This body carries clean gas to the seat of a hand-set pressure regulator and back out from under its diaphragm, at 17.2 bar in work and 26 bar in proof; 1,000 are needed a year. With heights from the mounting face, 12.7 mm tubes of 10.2 mm bore are butt welded on opposite sides at 16 mm, their ends 65.6 mm apart, and two M6 screws enter from below, 36 mm apart across the line. On the vertical axis stand a 9.6 mm spring from 5 mm up, a poppet with a 10.6 mm head, an 18.9 mm seat disc resting at 26 mm, a holder (hub 18.9 mm with side holes at 33 mm, web underside at 38.5 mm, rim 52 mm) and a 57 mm diaphragm resting at 44 mm, its rim drawn down with 22 kN by an M64×1.5 ring nut whose lower edge is at 31 mm.

Clean gas and welded tubes call for 316L, turned from bar and electropolished. All the steps on the axis are bored from above, so that seat pocket, chamber and diaphragm ledge share one centre.

The inlet is drilled 29 mm deep and opens into a 15 mm chamber under the seat. The outlet starts as an 8 mm hole in the floor under the diaphragm, 18 mm off the axis, and meets a bore from the other side. That bore's drill point stops 3.9 mm short of the inlet chamber. Both passages can be drilled from outside without plugs.

Round each port a groove 2.2 mm wide and 1.5 mm deep leaves a lip with the tube's own section, so both sides of the butt weld melt alike. A 25 mm well round the holder's hub lets gas leave its side holes.

The shoulder below the M64 thread lies at 30.5 mm, 0.5 mm under the nut, so the nut clamps the stack before it can bottom.

The model, in build123d:

```python
"""Regulator body."""

from collections import namedtuple
from math import radians, tan
from build123d import *

Thread = namedtuple("Thread", "d pitch lo hi relief", defaults=[None])
LINE_Z = 16
TUBE_D = 12.7
TUBE_BORE = 10.2
MOAT, MOAT_DEPTH = 2.2, 1.5  # groove round each port's weld lip
BODY_D, BODY_SHOULDER, BODY_FLATS, BODY_FLAT_H, PORT_X = 67, 30.5, 55, 6, 32.8
BODY_THREAD = Thread(64, 1.5, 33.5, 46, 61.6)
MOUNT_PITCH, MOUNT_D, MOUNT_DEPTH = 36, 6, 10  # two M6 in the base
LEDGE_Z, ROOM_D, ROOM_Z, OUTLET_X, OUTLET_D = 44, 53, 36.5, -18, 8
INLET_DEPTH, OUTLET_DEPTH = 29, 19.5
SEAT_D = 19
SEAT_Z = 26
CHAMBER_D, CHAMBER_Z, POCKET_D, POCKET_Z, WELL_D, WELL_Z = 15, 9, 10, 5, 25, 30.8
DIAPHRAGM_D = 57


def half_section(*corners):
    """Sketch to revolve, through (diameter, z). A third number rounds that corner, or chamfers it if negative."""
    with BuildSketch(Plane.XZ) as sketch:
        Polygon(*[(d / 2, z) for d, z, *_ in corners], align=None)
        for d, z, size in (c for c in corners if len(c) == 3):
            corner = sketch.vertices().sort_by_distance((d / 2, z))[0]
            (fillet if size > 0 else chamfer)(corner, abs(size))
    return sketch.sketch.face()


def flats(across, z, height, count=2, turn=0):
    """What a cutter takes off to leave spanner flats."""
    with BuildPart() as cut:
        with Locations((0, 0, z)), PolarLocations(across / 2, count, turn):
            Box(10, across, height, align=(Align.MIN, Align.CENTER, Align.MIN))
    return cut.part


def drilled(d, depth):
    """A blind hole down from z = 0, with the point of a 140 degree drill."""
    with BuildPart() as hole:
        revolve(half_section((0, 0), (d, 0), (d, -depth), (0, -depth - d / 2 * tan(radians(20)))))
    return hole.part


def weld_port(d, bore, depth):
    """A passage whose mouth is a lip of the tube's own section, for a butt weld without a crevice."""
    with BuildPart() as port:
        revolve(half_section((0, 0), (d, 0), (d, -MOAT_DEPTH), (d + 2 * MOAT, -MOAT_DEPTH), (d + 2 * MOAT, 2), (0, 2)))
        add(drilled(bore, depth))
    return port.part


t, nest = BODY_THREAD, DIAPHRAGM_D + 0.2
with BuildPart() as body:
    revolve(half_section(
        (0, 0), (BODY_D, 0, -0.8), (BODY_D, BODY_SHOULDER), (t.relief, BODY_SHOULDER), (t.relief, t.lo),
        (t.d, t.lo), (t.d, t.hi, -1), (nest, t.hi, -0.3), (nest, LEDGE_Z), (ROOM_D, LEDGE_Z, 0.3), (ROOM_D, ROOM_Z, 0.8),
        (WELL_D, ROOM_Z, 0.8), (WELL_D, WELL_Z, 0.8), (SEAT_D, WELL_Z, -0.3),
        (SEAT_D, SEAT_Z), (CHAMBER_D, SEAT_Z), (CHAMBER_D, CHAMBER_Z), (POCKET_D, CHAMBER_Z),
        (POCKET_D, POCKET_Z), (0, POCKET_Z)))
    add(flats(BODY_FLATS, 0, BODY_FLAT_H, turn=90), mode=Mode.SUBTRACT)
    with Locations(Pos(PORT_X, 0, LINE_Z) * Rot(0, 90, 0)):  # inlet, to under the seat
        add(weld_port(TUBE_D, TUBE_BORE, INLET_DEPTH), mode=Mode.SUBTRACT)
    with Locations(Pos(-PORT_X, 0, LINE_Z) * Rot(0, -90, 0)):  # outlet, from under the diaphragm
        add(weld_port(TUBE_D, TUBE_BORE, OUTLET_DEPTH), mode=Mode.SUBTRACT)
    with Locations((OUTLET_X, 0, ROOM_Z)):
        add(drilled(OUTLET_D, ROOM_Z - LINE_Z), mode=Mode.SUBTRACT)
    with Locations(Rot(180, 0, 0)), GridLocations(0, MOUNT_PITCH, 1, 2):
        add(drilled(MOUNT_D - 1, MOUNT_DEPTH + 3), mode=Mode.SUBTRACT)
        Hole(MOUNT_D / 2, MOUNT_DEPTH)

result = body.part
```
